Design the crosspiece of a drone's camera yoke. It hangs from a turning hub and carries two upright side plates, between which the camera and its motors sit.

Measure from the pan axis, x forward. The hub above has a spigot 12.8 mm across and 1.8 mm long. Four M2.5 screws come up through the crosspiece on a 20 mm circle, at 45 degrees to forward, and a 2.5 mm dowel points down at x = 10. The side plates below are 5 mm thick, 74 mm long at the top and 124 mm apart over their outer faces. Their upper edges have M2.5 threads at x = ±30, y = ±59.5 mm.

The parts below weigh 0.7 kg, which a hard landing turns into 53 N. The yoke hangs in the open, in rain, and its weight counts against the flight time. 100 a year.

A flat plate is enough, since all its neighbours meet it on flat faces. I laser cut it from 2 mm 6061-T6 and anodise it against the weather.

It is 74 mm long, like the side plates, and 126 mm wide, so it stands 1 mm over their outer faces. Four windows, each 24 x 30 mm, save about 15 g. They leave a 12 mm rib in the middle and a 7 mm band at either edge. The weakest section is at the windows' inner ends: half the load, 26.5 N x 41.5 mm on 17 mm³, gives about 65 MPa, against a yield of 276.

The 13 mm centre hole fits the hub's spigot, which centres the yoke. All M2.5 screws pass through 2.9 mm holes, and so does the dowel, which shows which way the yoke faces.

The part in CadQuery (millimetres):

```python
"""Yoke top."""

import math
import cadquery as cq

CLEAR = {2.5: 2.9, 3: 3.4}  # clearance holes
CAN_PCD = 20
HUB_PILOT = 13
HUB_DOWEL_AT = (CAN_PCD / 2, 0)
YOKE = (74, 124)
YOKE_T = 2
YOKE_LIP = 1
CHEEK_T = 5
CHEEK_SCREW_X = 30
CHEEK_IN = YOKE[1] / 2 - CHEEK_T


def corners(x, y):
    return [(x, y), (-x, y), (-x, -y), (x, -y)]


def polar(radius, count=4, start=45):
    return [(radius * math.cos(a), radius * math.sin(a)) for a in (math.radians(start + 360 * k / count) for k in range(count))]


windows = (
    cq.Workplane("XY")
    .pushPoints(corners(18, 33))
    .rect(24, 30)
    .extrude(YOKE_T)
    .edges("|Z")
    .fillet(5)
)

holes = (
    cq.Workplane("XY")
    .circle(HUB_PILOT / 2)
    .pushPoints([HUB_DOWEL_AT] + polar(CAN_PCD / 2) + corners(CHEEK_SCREW_X, CHEEK_IN + CHEEK_T / 2))
    .circle(CLEAR[2.5] / 2)
    .extrude(YOKE_T)
)

result = (
    cq.Workplane("XY")
    .rect(YOKE[0], YOKE[1] + 2 * YOKE_LIP)
    .extrude(YOKE_T)
    .edges("|Z")
    .fillet(2)
    .cut(windows)
    .cut(holes)
)
```
